Closes a servo motor's rear and supports bearing, encoder and power connector. Datum: housing joint, rearward positive, y up.

- Housing: mouth about 122.05 mm, stator at -6.5; M5 tie screws at (35, 57.5) and quarter turns, heads at 8; dowel 3 mm at (-38.3, 54).
- Potted coils: to 11, radius 40.2 to 58.2. Their plug: to 24, around (-48, -4).
- Steel bearing sleeve: 52.08 mm outside, 16 to 34.5. Shaft neck: 14 mm.
- Encoder cover: 70 mm bore, seat at 39, four M4 on 87 mm at 45°. Encoder plate: M3 at (±28.5, 0), height 43.
- Connector base: 37.6 mm square, centred at 19.5, gasket seat at y = 64, 15.6 mm spigot, four M3 on 22 mm, on its axes.
- Earth terminal: M4 at (45, 19), height 23.

Four leads from the connector must clear the rotor. Loads: 363 N radial, 120 N axial. Coolant spray. 30,000 a year.

So many seats on one wall call for a casting: A380, die cast, turned on both sides, milled on top and painted black outside its contact faces.

The body is a round cup with four flats and a 4 mm floor. A hub in the middle grips the sleeve, and seven ribs tie it to the wall. The eighth place, at the top, stays open for the leads.

A guard wall at radius 39 splits the inside. Its free end is 1.8 mm thick and reaches 1.5 mm into the bore of the potted coils, so leads lying outside it can't stray to the rotor.

The front spigot is 122.06 mm across, fills the stretched mouth and ends 1.5 mm short of the stator. The room is bored to radius 59.3, 1.1 mm clear of the resin. A 16 mm hole in the top flat admits the leads. The M3 threads beside it go right through, so the gasket has to seal outside them.

CAD program (build123d, mm):

```python
"""Rear shield."""

from functools import cache
from math import cos, radians, sin, tan
from build123d import *

FRAME = 130
HALF = FRAME / 2
STOCK = 0.6  # on faces that are machined
LEAD_IN = 0.4
SPIGOT_PLAY = 0.06  # off the diameter of the encoder cover's spigot, which carries no bearing
CORE_DRAFT, BLEND = 3, 1.5
DRILL_POINT = 140
PITCH = {3: 0.5, 4: 0.7, 5: 0.8, 6: 1}
CLEARANCE = {3: 3.4, 4: 4.5, 5: 5.5}
SCALLOP_AT, SCALLOP_R, LOBE_R = 42.5, 11, 3
TIE_XY = (35, 57.5)
DOWEL_XY = (-38.3, 54)
DOWEL_SLIP = 3.2
DOWEL_HOLE_L = 5.5
SHIELD_AT = 74
ENCODER_COVER_AT = 113
SHIELD_L = ENCODER_COVER_AT - SHIELD_AT
TIE_SEAT = 8
REAR_ROOM_R = 59.3
STRETCH = 0.06
REAR_BEARING = (20, 47, 14)
REAR_BEARING_AT = 91
WAVE_AT = REAR_BEARING_AT + REAR_BEARING[2]
WAVE_GAP = 2
SLEEVE_D = 52
SLEEVE_LIP = 1.5
STATOR_D = 122
SHIELD_SPIGOT, SHIELD_FLOOR, SHIELD_BACK, SHIELD_HUB_R, SHIELD_HOLE = 5, 34.5, 38.5, 30, 16  # the spigot ends 1.5 short of the stack
SHIELD_HUB_END, SHIELD_ROOM_END, SHIELD_RIB_H, SEAT_RING_R, BACK_SPIGOT = REAR_BEARING_AT - SHIELD_AT - 1, 13, 6, 49, 4
SMALL_SPIGOT_D = 70
GUARD_R, GUARD_T, GUARD_END, GUARD_DRAFT = 39, 1.8, 9.5, 2  # a wall that enters the potting's bore, and shuts the leads off from the rotor
CUP_R, CUP_DRAFT, FLAT_W, TOP_Y, LEAD_WAY_D = 62.8, 1, 44, 64, 16
EARTH_XY = (45, 19)
EARTH_SEAT = 23
EARTH_THREAD = 8.5
SPRING_OUTER = 28.5
SPRING_THREAD = 7
CAN_CIRCLE = 87
CAN_THREAD = 8.5
POWER_AT = 93.5
PEDESTAL_CIRCLE = 22


def slope(height, angle):
    return height * tan(radians(angle))


def polar(radius, angle):
    return radius * cos(radians(angle)), radius * sin(radians(angle))


def pinwheel(x, y):
    return [(x, y), (-y, x), (-x, -y), (y, -x)]


def corners(circle):
    return pinwheel(*polar(circle / 2, 45))


TIES = pinwheel(*TIE_XY)
SPRING_FEET = [(SPRING_OUTER, 0), (-SPRING_OUTER, 0)]
PEDESTAL_SCREWS = pinwheel(PEDESTAL_CIRCLE / 2, 0)  # inside the gasket, since their threads go through


def outline(points, plane=Plane.XY):
    """A face through (x, y) or (x, y, corner radius)."""
    with BuildSketch() as face:
        Polygon(*[p[:2] for p in points], align=None)
        for x, y, radius in (p for p in points if len(p) > 2):
            fillet(face.vertices().sort_by_distance((x, y, 0))[0], radius)
    flat = face.face()
    return plane * (flat if flat.normal_at().Z > 0 else -flat)


def section(points):
    """A half section through (radius, z), to revolve about z."""
    return outline(points, Plane.XZ)


def taper(d, start, end, draft=CORE_DRAFT):
    """A boss or core pin, d across at its free end and wider toward its start."""
    way = Plane((0, 0, start), z_dir=(0, 0, 1 if end > start else -1))
    return Solid.make_cone(d / 2 + slope(abs(end - start), draft), d / 2, abs(end - start), way)


def tap_depths(size, thread):
    """Core drill and depth to its point, for a blind thread of that length."""
    drill = size - PITCH[size]
    return drill, thread + 2 * PITCH[size] + slope(drill / 2, 90 - DRILL_POINT / 2)


def drilled(d, depth):
    """A blind hole from z = 0 down to its point."""
    rim = slope(d / 2, 90 - DRILL_POINT / 2) - depth
    return Solid.revolve(section([(0, 0), (d / 2, 0), (d / 2, rim), (0, -depth)]), 360, Axis.Z)


def tapped(size, thread):
    """A blind thread from z = 0 down."""
    return drilled(*tap_depths(size, thread)).fuse(Solid.make_cylinder(size / 2, thread, Plane.XY.offset(-thread)))


def on(z, points, way=1):
    """Places on the face at z, which looks to the rear (1) or to the front (-1)."""
    return [Location((x, y, z), (0 if way > 0 else 180, 0, 0)) for x, y in points]


def spigot(d, root, end):
    """A spigot from its end to its root."""
    r, way = d / 2, 1 if root > end else -1
    return [(r - LEAD_IN, end), (r, end + way * LEAD_IN), (r, root)]


def body_section(z, inset=0.0):
    with BuildSketch() as face:
        flat, notch = HALF - inset, SCALLOP_AT - inset
        Rectangle(2 * flat, 2 * notch)
        Rectangle(2 * notch, 2 * flat)
        fillet(face.vertices().sort_by(SortBy.DISTANCE)[:4], SCALLOP_R + inset)
        fillet(face.vertices().sort_by(SortBy.DISTANCE)[-8:], LOBE_R - inset)
    return Plane.XY.offset(z) * face.face()


def rib(r0, r1, root, top, width=2.5):
    """A radial rib along x, narrowest at its top."""
    foot = width / 2 + slope(abs(top - root), CORE_DRAFT)
    return Solid.extrude(outline([(-foot, root), (foot, root), (width / 2, top), (-width / 2, top)], Plane.YZ.offset(r0)), (r1 - r0, 0, 0))


SLEEVE_SEAT, SHIELD_END = WAVE_AT + WAVE_GAP + SLEEVE_LIP - SHIELD_AT, SHIELD_L + BACK_SPIGOT
SHIELD_FACE = [(REAR_ROOM_R - 2, -SHIELD_SPIGOT), *spigot(STATOR_D + STRETCH, 0, -SHIELD_SPIGOT), (FRAME * 0.62, 0)]
SHIELD_ROOM = [(REAR_ROOM_R + 0.3, -SHIELD_SPIGOT), (REAR_ROOM_R, 0.3 - SHIELD_SPIGOT), (REAR_ROOM_R, SHIELD_ROOM_END - 0.6), (REAR_ROOM_R - 1.5, SHIELD_ROOM_END)]
SHIELD_BORE = [(SLEEVE_D / 2 + LEAD_IN, SHIELD_HUB_END), (SLEEVE_D / 2, SHIELD_HUB_END + LEAD_IN), (SLEEVE_D / 2, SLEEVE_SEAT), (SLEEVE_D / 2 - 6, SLEEVE_SEAT)]
SHIELD_REAR = [(SPRING_OUTER - 6, SHIELD_END), *spigot(SMALL_SPIGOT_D - SPIGOT_PLAY, SHIELD_L, SHIELD_END), (SEAT_RING_R + 2, SHIELD_L)]
SHIELD_TOP = Plane((0, TOP_Y, POWER_AT - SHIELD_AT), x_dir=(1, 0, 0), z_dir=(0, 1, 0))


@cache
def rear_shield_casting():
    nose, end, small = -SHIELD_SPIGOT - STOCK, SHIELD_END + STOCK, SMALL_SPIGOT_D / 2
    with BuildPart() as shield:
        with BuildSketch(Plane.XY.offset(-STOCK)) as cup:  # round, with four flats that carry on those of the housing
            Circle(CUP_R)
            Rectangle(FRAME, FLAT_W)
            Rectangle(FLAT_W, FRAME)
            fillet(cup.vertices().filter_by(lambda v: FLAT_W / 2 - 0.1 < min(abs(v.X), abs(v.Y)) < FLAT_W / 2 + 0.1), 2.5)
        extrude(amount=SHIELD_BACK + STOCK, taper=CUP_DRAFT)
        fillet(shield.faces().sort_by(Axis.Z)[-1].edges(), 1.5)
        extrude(body_section(-STOCK), amount=TIE_SEAT + STOCK, taper=CUP_DRAFT)
        revolve(section([(0, nose), (STATOR_D / 2 + 0.3, nose), (STATOR_D / 2 + 0.5, -STOCK, 0.6), (CUP_R - 0.3, -STOCK), (0, 0)]), Axis.Z)
        # Seat and spigot of the encoder cover, and the spring plate's feet
        revolve(section([(small - 3.8, SHIELD_BACK, 0.8), (small - 5, SHIELD_BACK), (small, SHIELD_BACK - 1), (SEAT_RING_R + 2, SHIELD_BACK),
                         (SEAT_RING_R + 0.3, SHIELD_BACK, 0.8), (SEAT_RING_R, SHIELD_L + STOCK), (small + STOCK, SHIELD_L + STOCK, 0.8),
                         (small + 0.3, end), (small - 3.5, end)]), Axis.Z)
        with Locations(SPRING_FEET):
            add(taper(7.5, SHIELD_BACK, end))
        # The room for the coil ends and the leads, round the guard wall and the bearing's hub
        seat, lean = SLEEVE_D / 2, slope(SHIELD_FLOOR - GUARD_END, GUARD_DRAFT)
        revolve(section([(0, nose), (REAR_ROOM_R - 0.2, nose), (REAR_ROOM_R - 1.3, SHIELD_FLOOR, 3),
                         (GUARD_R + lean, SHIELD_FLOOR, BLEND), (GUARD_R, GUARD_END, 0.8), (GUARD_R - GUARD_T, GUARD_END, 0.8), (GUARD_R - GUARD_T - lean, SHIELD_FLOOR, BLEND),
                         (SHIELD_HUB_R + 0.5, SHIELD_FLOOR, BLEND), (SHIELD_HUB_R - 0.3, SHIELD_HUB_END, 1),
                         (seat - 0.3, SHIELD_HUB_END), (seat - 1.1, SLEEVE_SEAT - STOCK, 0.8), (seat - 4.5, SLEEVE_SEAT - STOCK),
                         (seat - 5, SLEEVE_SEAT + 0.8), (SHIELD_HOLE / 2 + 0.3, SLEEVE_SEAT + 0.8), (SHIELD_HOLE / 2, SHIELD_BACK), (0, SHIELD_BACK)]),
                Axis.Z, mode=Mode.SUBTRACT)
        with Locations([Rot(0, 0, turn) for turn in (0, 45, 135, 180, 225, 270, 315)]):
            add(rib(SHIELD_HUB_R - 2, REAR_ROOM_R + 0.5, SHIELD_FLOOR + 1, SHIELD_FLOOR - SHIELD_RIB_H))
        with Locations(corners(CAN_CIRCLE)):
            add(taper(8.5, SHIELD_FLOOR + 1, SHIELD_FLOOR - 9))
        with PolarLocations(0, 4, 45):
            add(rib(GUARD_R - 1, CAN_CIRCLE / 2, SHIELD_FLOOR + 1, SHIELD_FLOOR - 9, 7))
        with Locations(EARTH_XY):
            add(taper(9, SHIELD_FLOOR + 1, EARTH_SEAT))
        with Locations(TIES):
            add(taper(CLEARANCE[5], -STOCK, TIE_SEAT), mode=Mode.SUBTRACT)
    return shield.part


with BuildPart() as shield:
    add(rear_shield_casting())
    revolve(section([*SHIELD_FACE, (SHIELD_FACE[-1][0], -9), (SHIELD_FACE[0][0], -9)]), Axis.Z, mode=Mode.SUBTRACT)
    revolve(section([*SHIELD_ROOM, (SHIELD_ROOM[-1][0], -SHIELD_SPIGOT)]), Axis.Z, mode=Mode.SUBTRACT)
    revolve(section([(0, SHIELD_HUB_END), *SHIELD_BORE, (0, SLEEVE_SEAT)]), Axis.Z, mode=Mode.SUBTRACT)
    revolve(section([*SHIELD_REAR, (SHIELD_REAR[-1][0], SHIELD_END + 2), (SHIELD_REAR[0][0], SHIELD_END + 2)]), Axis.Z, mode=Mode.SUBTRACT)
    split(bisect_by=SHIELD_TOP, keep=Keep.BOTTOM)
    with Locations(SHIELD_TOP):
        add(taper(LEAD_WAY_D, 0, -LEAD_IN, 45), mode=Mode.SUBTRACT)
    with BuildSketch(SHIELD_TOP):
        Circle(LEAD_WAY_D / 2)
        with Locations(PEDESTAL_SCREWS):
            Circle(3 / 2)
    extrude(amount=-10, mode=Mode.SUBTRACT)
    with Locations(on(SHIELD_L, corners(CAN_CIRCLE))):
        add(tapped(4, CAN_THREAD), mode=Mode.SUBTRACT)
    with Locations(on(SHIELD_END, SPRING_FEET)):
        add(tapped(3, SPRING_THREAD), mode=Mode.SUBTRACT)
    with Locations(on(EARTH_SEAT, [EARTH_XY], -1)):
        add(tapped(4, EARTH_THREAD), mode=Mode.SUBTRACT)
    with Locations(on(0, [DOWEL_XY], -1)):
        add(drilled(DOWEL_SLIP, DOWEL_HOLE_L + 1), mode=Mode.SUBTRACT)

result = shield.part
```
